Please design the turret, which turns on the base and carries the shoulder drives. Millimetres from the turning axis and the robot's mounting face: x right, y ahead, z up.

Below, at z 325, a reducer case joins it: spigot 380 by 10, sixteen M16 on 410. At x ±275, round y 350, z 830, sit two reducers: body 250, flange 296, 24 M10 on 274. The arm between them centres the right one.

The motor stands at (−90, −156, 465): pilot 180, four M12 on 215. Its 65 pinion drives a 305 gear in oil, z 386 to 410. A 100 cable tube (four M6 on 120) and a bracket (M8 at x 106, y −30 and 100) sit at z 448.

Arm buffers strike at (−200, 125, 812) and (−200, 581, 786) with 41 kN. The right reducer turns a crank, whose buffer strikes forward at (148, 435, 616) with 49.5 kN. A 35 stop rod at y 308, z 388, on which a 70 long dog slides 81 each way, takes 26 kN. 300 a year.

Two tall cheeks, an oil room and five bored seats have to stay in place under 49.5 kN. I make them one sand casting in ductile iron, with cores for the gear room and the reducer openings; a welded box would put seams round the oil.

The cheeks are 30 mm thick. Round each shoulder reducer the wall becomes a ring about 340 mm across and 97 mm deep. Both arm buffers strike on the left, so that cheek gets a rib under each strike point and a 22 mm cross wall down to the deck.

The crank's buffer strikes a 36 mm rib inside the right cheek, 78 mm from the wall. 49.5 kN × 78 mm = 3.86 kN m, which bends its root of 134 by 36 mm with 133 MPa; ductile iron EN-GJS-400-15 yields at 250. A 26 mm rib would be too weak, with 256 MPa. The root is full only where the cheek backs it, so the cheek's front edge runs ahead of the whole rib; 24 mm further back at the rib's foot, it would cut the root's lower corner to 16 mm. Below the rib the edge draws back, and passes 4 mm clear of the stop rod, which slides in from the right.

The left seat is bored to 250 mm and sets the shoulder axis. The right one is bored 0.8 mm larger, because the arm centres that reducer before its screws are tightened. The two seats then need no line boring.

The pinion hangs in a cored pocket beside the gear room. O-ring grooves at the lower reducer, motor and cable-tube seats keep the oil in. Two lugs under the front hold the stop rod.

The part in CadQuery (millimetres):

```python
"""Turret."""

import math
import cadquery as cq

SHOULDER_OUT, SHOULDER_UP = 350, 830
CRANK_ANGLE, FOREARM_DIP = 15, 19.5
ARM_RANGE, CRANK_RANGE, OVERTRAVEL = [-75, 95], [-256 + 90 + FOREARM_DIP, -10 + 90 + FOREARM_DIP], 2
SLIP = 0.05
GLAND_H = 1.5
GLAND_W = 2.7
LEAD_IN, STOCK, DRAFT, TOOLING_HOLE = 0.5, 4, 2, 5
PITCH = {3: 0.5, 4: 0.7, 5: 0.8, 6: 1, 8: 1.25, 10: 1.5, 12: 1.75, 16: 2, 20: 2.5, 24: 3}
POST_TOP = 350
POST_WIDE = 84
GAUGE_R = 282
DOG_Y = 308
DOG_NOSE = 56
DOG_HEAD = 70
STOP_ROD_Z = 388
STOP_ROD_D = 35
ROD_LUG_R = 32
ROD_LUG_T = 28
SLEW_BUFFER_L = 20
TURRET_FACE, TURRET_R, TURRET_RIM, DRUM_R, DRUM_TOP, TURRET_DECK = 325, 226, 370, 195, 428, 448
MOTOR_1_ANGLE = 240
MOTOR_1_FACE = 465
CHEEK_IN, CHEEK_OUT, RING_IN, RING_OUT, RING_R = 226, 256, 178, 275, 168
CABLE_HOLE, CLIP_AT = (130, 452), (305, 540)
LINK_X = 146
SLEW_MODULE, SLEW_PINION_TEETH, CENTRE_GEAR_TEETH = 2.5, 24, 120
MOTOR_PILOT, MOTOR_CIRCLE = 180, 215
SHOULDER_REDUCER_D = 250
SLEW_DRUM = 380
SLEEVE_D = 100
SPIGOT = 4
BUFFER_H = 18
MILL_MARGIN = 3


def polar(r, angle):
    return r * math.cos(math.radians(angle)), r * math.sin(math.radians(angle))


def tan(angle):
    return math.tan(math.radians(angle))


def circle_of(d, count, first=0.0):
    return [polar(d / 2, first + 360 * k / count) for k in range(count)]


def corners(x, y, about=(0, 0)):
    return [(about[0] + a * x, about[1] + b * y) for a, b in ((1, 1), (-1, 1), (-1, -1), (1, -1))]


def pos(x=0.0, y=0.0, z=0.0):
    return cq.Location((x, y, z))


def rot(axis, angle):
    return cq.Location((0, 0, 0), tuple(float(axis == a) for a in "XYZ"), angle)


def facing(way, x=0.0, y=0.0, z=0.0):
    """The place at a point that looks along "+X", "-Y" and so on."""
    normal = tuple((1.0 if way[0] == "+" else -1.0) * (axis == way[1]) for axis in "XYZ")
    return cq.Location(cq.Plane((x, y, z), (0, 1, 0) if way[1] == "X" else (1, 0, 0), normal))


def outline(points, radius=0):
    """A polygon with rounded corners; a third number gives a corner its own radius."""
    sketch = cq.Sketch().polygon([p[:2] for p in points + points[:1]])
    for p in points:
        if r := (p[2] if len(p) > 2 else radius):
            sketch = sketch.vertices(cq.selectors.NearestToPointSelector((p[0], p[1], 0))).fillet(r).reset()
    return sketch


def oblong(w, h, radius=0, about=(0, 0)):
    return outline(corners(w / 2, h / 2, about), radius)


def disc(d):
    return cq.Sketch().circle(d / 2)


def hull(*circles, wider=0):
    """The taut outline round circles (x, y, r), given anticlockwise."""
    pairs = list(zip(circles, circles[1:] + circles[:1]))
    normals = [math.degrees(math.atan2(b[1] - a[1], b[0] - a[0]) - math.acos((a[2] - b[2]) / math.dist(a[:2], b[:2]))) for a, b in pairs]
    rim = lambda c, angle: cq.Vector(*c[:2]) + cq.Vector(*polar(c[2] + wider, angle))
    sketch = cq.Sketch()
    for (a, b), here, then in zip(pairs, normals, normals[1:] + normals[:1]):
        sketch = sketch.segment(rim(a, here), rim(b, here))
        sketch = sketch.arc(rim(b, here), rim(b, here + (then - here) % 360 / 2), rim(b, then))
    return sketch.assemble()


def put(part, place):
    return cq.Workplane(obj=part.val().moved(place))


def slab(sketch, height, place=cq.Location()):
    return put(cq.Workplane("XY").placeSketch(sketch).extrude(height), place)


def boss(sketch, height, place=cq.Location(), edge=0, draft=DRAFT):
    """A cast pad: it narrows by its draft, and its far edge is rounded."""
    part = cq.Workplane("XY").placeSketch(sketch).extrude(height, taper=draft)
    if edge:
        part = part.faces(">Z").edges().fillet(edge)
    return put(part, place)


def spun(points, place=cq.Location()):
    """Revolves a section of (radius, height) points about the place's normal."""
    return put(cq.Workplane("XZ").placeSketch(outline(points)).revolve(360, (0, 0, 0), (0, 1, 0)), place)


def flat(place, face):
    return slab(face, STOCK + 1, place)


def seat(place, d, depth, fit=True):
    r = d / 2
    return spun([(0, -depth), (r, -depth), *([(r, -LEAD_IN), (r + LEAD_IN, 0)] if fit else [(r, 0)]), (0, 0)], place)


def gland_d(pilot):
    return round(pilot) + 2 * GLAND_W


def sealed(place, d, depth):
    """A pilot's seat, with the gland of an O-ring at its mouth."""
    return [seat(place, gland_d(d), GLAND_H, False), seat(place * pos(z=-GLAND_H), d, depth - GLAND_H)]


def holes(place, points, d, depth, thread=0, through=True, spot=None):
    """The list of drills for a set of holes; spot is the counterbore above the plane."""
    r, deep = d / 2, depth + (0 if through else 3 * PITCH[thread])
    wide = (thread or d) / 2
    mouth = [(0, spot[1]), (spot[0] / 2, spot[1]), (spot[0] / 2, 0), (wide, 0)] if spot else [(0, 1), (wide, 1)]
    floor = [(wide, -deep - 1), (0, -deep - 1)] if through else [(wide, -depth), (r, -depth), (r, -deep), (0, -deep - r * tan(31))]
    cutter = spun((mouth + floor)[::-1]).val()
    return [cutter.moved(place * pos(x, y)) for x, y in points]


def tapped(place, points, size, depth, through=False, spot=None):
    return holes(place, points, round(size - PITCH[size] + 0.01, 1), depth, size, through, spot)


def machine(part, *features):
    """Faces and seats in the order given, then all holes."""
    drilled = []
    for f in features:
        if isinstance(f, list):
            drilled += f
        else:
            part = part.cut(f)
    return part.cut(cq.Workplane("XY").newObject(drilled))


SLEW_CASE_RING = circle_of(410, 16, 11.25)
SLEEVE_RING = circle_of(120, 4, 15)
CHEEK_RING = circle_of(274, 24, 7.5)
CENTRE = [(0, 0)]

MOTOR_1 = rot("Z", MOTOR_1_ANGLE) * pos(SLEW_MODULE * (SLEW_PINION_TEETH + CENTRE_GEAR_TEETH) / 2, 0, MOTOR_1_FACE)
DECK = facing("+Z", z=TURRET_DECK)
DECK_CIRCLES = [(0, 0, 68), (108, -36, 24), (108, 108, 24)]
CHEEKS = [facing(way, 0, SHOULDER_OUT, SHOULDER_UP) * pos(z=RING_OUT) for way in ("-X", "+X")]
CHEEK_OUTLINE = [(-92, 362, 10), (239, 362, 200), (478, 549, 120), (504, 830, 10), (330, 900, 10), (203, 858, 10)]  # its front edge backs the crank's stop rib, and clears the stop rod as that slides in
CHEEK_BOSSES, STOP_SHELF, STOP_LUG = [(-30, 390), (205, 392)], (-200, 125, 812), 50
BACK_STOP = rot("X", ARM_RANGE[0] - OVERTRAVEL) * facing("-Z", STOP_SHELF[0], STOP_SHELF[1] - SHOULDER_OUT, STOP_SHELF[2] - SHOULDER_UP + BUFFER_H) * rot("Z", 90)
FRONT_STOP = BACK_STOP * rot("Y", 180) * pos(z=STOP_LUG)  # both are on one lug of the lower arm
FRONT_SHELF = pos(0, SHOULDER_OUT, SHOULDER_UP) * rot("X", -ARM_RANGE[1] - OVERTRAVEL) * FRONT_STOP * facing("+Y", 0, -20, BUFFER_H)
CROSS_WALL_Y, GAUGE_AT = 212, (245, 170, 840)
CROSS_WALL_PLUG = facing("+Z", 0, CROSS_WALL_Y, 510)
DOG_TRAVEL = round((POST_WIDE + DOG_NOSE) / 2 + DOG_Y * tan(OVERTRAVEL))
ROD_LUG_IN, ROD_ENDS = DOG_TRAVEL + DOG_HEAD / 2 + SLEW_BUFFER_L, [facing(way, 0, DOG_Y, STOP_ROD_Z) for way in ("-X", "+X")]
STOP_ROD_END = ROD_LUG_IN + ROD_LUG_T  # the 26 kN of peak torque bend it with 280 MPa
ROD_HOLES = [holes(end * pos(z=STOP_ROD_END), CENTRE, STOP_ROD_D + 0.5, ROD_LUG_T) for end in ROD_ENDS]
ROD_SCREWS = tapped(facing("+Y", 0, DOG_Y + ROD_LUG_R, STOP_ROD_Z), [(side * (ROD_LUG_IN + ROD_LUG_T / 2), 0) for side in (-1, 1)], 8, ROD_LUG_R - STOP_ROD_D / 2, True)
GAUGE_LUG_T = TURRET_RIM - POST_TOP - 4
GAUGE_HOLES = [tapped(facing("+Z", 0, -GAUGE_R, TURRET_RIM), CENTRE, 12, GAUGE_LUG_T, True), tapped(facing("-Y", *GAUGE_AT), CENTRE, 12, 14)]
CRANK_BUFFER = pos(LINK_X + 2, -205, -80) * rot("X", -10) * facing("-Z") * rot("Z", 90)
STOP_RIB = pos(0, SHOULDER_OUT, SHOULDER_UP) * rot("X", CRANK_RANGE[1] + OVERTRAVEL - CRANK_ANGLE) * CRANK_BUFFER * pos(z=BUFFER_H)
SLEW_PORT = facing("+Z", *polar(146, 296), TURRET_DECK)
BRACKET_FEET = [(106, -30), (106, 100)]
TURRET_UNDER_CUTS = [flat(facing("-Z", z=TURRET_FACE), disc(2 * (TURRET_R + MILL_MARGIN))), *sealed(facing("-Z", z=TURRET_FACE), SLEW_DRUM + SLIP, 11),
                     tapped(facing("-Z", z=TURRET_FACE), SLEW_CASE_RING, 16, 25)]
TURRET_TOP_CUTS = [flat(MOTOR_1, oblong(200 + 2 * MILL_MARGIN, 200 + 2 * MILL_MARGIN, 24 + MILL_MARGIN)), flat(DECK, hull(*DECK_CIRCLES, wider=MILL_MARGIN)),
                   *sealed(MOTOR_1, MOTOR_PILOT, SPIGOT + 1), *sealed(DECK, SLEEVE_D, 35),
                   tapped(MOTOR_1, circle_of(MOTOR_CIRCLE, 4, 45), 12, 22), tapped(DECK, SLEEVE_RING, 6, 13), tapped(DECK, BRACKET_FEET, 8, 15),
                   tapped(SLEW_PORT, CENTRE, 10, 36, True, spot=(20, 5))]
CHEEK_PLAY = (0, 0.8)
CHEEK_CUTS = [[flat(place, disc(2 * (RING_R - 8 + MILL_MARGIN))), seat(place, SHOULDER_REDUCER_D + play, 30), tapped(place, CHEEK_RING, 10, 23)] for place, play in zip(CHEEKS, CHEEK_PLAY)]
CHEEK_HOLES = [holes(place * pos(z=RING_IN - RING_OUT) * rot("X", 180), CHEEK_RING, 8.5, 72) for place in CHEEKS]  # they meet the tapped holes
CLIP_HOLES = [tapped(pos(0, *CLIP_AT) * rot("X", -40) * facing(way) * pos(0, 0, CHEEK_OUT), CENTRE, 6, 11) for way in ("-X", "+X")]
FLOOR_TOOLING = holes(facing("+Z", z=440), [(-168, 184), (168, 184), (-100, 242), (100, 242)], 8, 76)  # they hold the casting on the mill
CHEEK_TOOLING = [holes(facing(way, 0, y, z) * pos(z=CHEEK_OUT + 8), CENTRE, TOOLING_HOLE, 44) for way in ("-X", "+X") for y, z in ((130, 530), (225, 640), (350, 610), (280, 490))]
TURRET_JIG_HOLES = [*ROD_HOLES, ROD_SCREWS, tapped(CROSS_WALL_PLUG, CENTRE, 10, 16), *GAUGE_HOLES, *CHEEK_HOLES, *CLIP_HOLES,
                    *[tapped(facing(way, 0, y, z) * pos(z=CHEEK_OUT + 8), CENTRE, 16, 26) for way in ("-X", "+X") for y, z in CHEEK_BOSSES]]


def on_ring_seam(edge):
    """Whether an edge runs where the bearing ring meets the cheek's plate."""
    p = edge.positionAt(0.5)
    return CHEEK_IN - 1 < p.x < CHEEK_OUT + 1 and abs(math.hypot(p.y - SHOULDER_OUT, p.z - SHOULDER_UP) - RING_R) < 1


def turret_cheek():
    part = boss(outline(CHEEK_OUTLINE), CHEEK_OUT - CHEEK_IN, facing("+X", CHEEK_IN), 7)
    part = part.union(spun([(0, RING_IN), (RING_R - 2, RING_IN), (RING_R + 2, RING_IN + 4), (RING_R - 1, RING_OUT - 5, 8), (RING_R - 12, RING_OUT - 4), (RING_R - 13, RING_OUT + STOCK), (0, RING_OUT + STOCK)], facing("+X", 0, SHOULDER_OUT, SHOULDER_UP)))
    part = part.edges().filter(on_ring_seam).fillet(5)
    for at in CHEEK_BOSSES:
        part = part.union(boss(oblong(54, 52, 10, at), 37, facing("+X", CHEEK_OUT - 29)))
    return part


def turret_body():
    part = spun([(0, TURRET_FACE - STOCK), (TURRET_R, TURRET_FACE - STOCK), (TURRET_R - 2, TURRET_RIM - 4), (TURRET_R - 6, TURRET_RIM), (DRUM_R + 2, TURRET_RIM + 2, 8), (DRUM_R, DRUM_TOP, 10), (0, DRUM_TOP + 4)])
    part = part.union(slab(outline([(-70, 366), (235, 366, 150), (326, 436), (300, 446), (170, 424, 100), (-36, 424)], 6), 2 * CHEEK_IN + 8, facing("+X", -CHEEK_IN - 4)))
    cheek = turret_cheek()
    part = part.union(cheek).union(cheek.mirror("YZ"))
    part = part.union(boss(hull(*DECK_CIRCLES), 34, DECK * pos(z=STOCK - 34)))
    part = part.union(boss(disc(40), 40, SLEW_PORT * pos(z=-38)))
    part = part.union(boss(oblong(202, 202, 24), 40, MOTOR_1 * pos(z=STOCK - 40)))
    part = part.union(spun([(0, -95), (80, -95), (92, -83), (98, -34), (0, -34)], MOTOR_1))
    rib = boss(outline([(-50, 17, 8), (-70, -95, 4), (70, -95, 4), (50, 17, 8)]), 36, STOP_RIB)
    part = part.union(rib.intersect(boss(outline(CHEEK_OUTLINE), 130, facing("+X", CHEEK_OUT - 140), draft=1)))  # the crank's 49.5 kN bend its root with 133 MPa
    _, y, z = STOP_SHELF  # the left cheek takes the arm's side loads, through a rib under each stop and a cross wall
    part = part.union(slab(outline([(y - 42, z), (y - 42, z - 28), (y + 22, z - 62, 40), (-25, 415), (8, 415), (y + 56, z - 76, 20), (y + 92, z - 56), (y + 76, z)], 5), 58, facing("+X", -RING_IN - 60)))
    part = part.union(slab(outline([(90, 0), (-44, 0), (-44, -24), (76, -84, 80), (144, -160), (136, -50)], 5), 58, FRONT_SHELF))
    part = part.union(slab(outline([(282, 425), (308, 420), (436, 540, 240), (474, 730), (448, 730), (412, 553, 214)]), 50, facing("+X", -RING_IN - 54)))
    part = part.union(slab(outline([(-CHEEK_IN - 4, 420), (88, 420), (84, 490, 14), (-130, 498, 60), (-CHEEK_IN - 4, 570)]), 22, facing("-Y", y=CROSS_WALL_Y + 11)))
    part = part.union(boss(disc(34), 90, CROSS_WALL_PLUG * pos(z=-90), 2))
    for w, h, at in ((92, 22, (46, 468)), (72, 34, (44, 420))):  # pads for the foundry's marks
        part = part.union(boss(oblong(w, h, 4, at), 4, facing("+X", CHEEK_OUT - 2)))
    part = part.union(boss(oblong(32, 32, 6, (GAUGE_AT[1] + 16, GAUGE_AT[2])), 36, facing("+X", GAUGE_AT[0] - 18), 3))
    part = part.union(slab(hull((DOG_Y, STOP_ROD_Z, ROD_LUG_R), (DOG_Y, 420, 20), (235, 396, 20)), 2 * STOP_ROD_END, facing("+X", -STOP_ROD_END)))
    room, rim = ROD_LUG_R + 4, TURRET_R + 2 - DOG_Y  # the dog slides here, and the roof keeps it upright
    part = part.cut(slab(outline([(rim, -room), (room, -room), (room, room), (-room, room, 8), (-room, 2, 8), (rim, -16)]), 2 * ROD_LUG_IN, ROD_ENDS[1] * pos(z=-ROD_LUG_IN)))
    return part.union(boss(hull((0, -GAUGE_R, 18), (0, 24 - TURRET_R, 30)), GAUGE_LUG_T, facing("+Z", z=TURRET_RIM - GAUGE_LUG_T), 2))


def turret_room():
    part = spun([(0, 300), (162, 300), (160, 411), (156, 415), (45, 415), (45, 480), (0, 480)])
    part = part.union(spun([(0, -97), (22, -97), (37, -82), (37, 20), (0, 20)], MOTOR_1))
    for place in CHEEKS:
        part = part.union(spun([(0, -110), (128, -110), (128, -30), (121, -24), (120, 40), (0, 40)], place))
    for x in (CHEEK_IN - 20, -CHEEK_IN - 60):
        part = part.union(slab(oblong(64, 44, 14, CABLE_HOLE), 80, facing("+X", x)))
    return part


body = turret_body()
room = turret_room()
features = [*TURRET_UNDER_CUTS, *TURRET_TOP_CUTS, *CHEEK_CUTS[0], *CHEEK_CUTS[1], *TURRET_JIG_HOLES, FLOOR_TOOLING, *CHEEK_TOOLING]

result = machine(body.cut(room), *features)
```
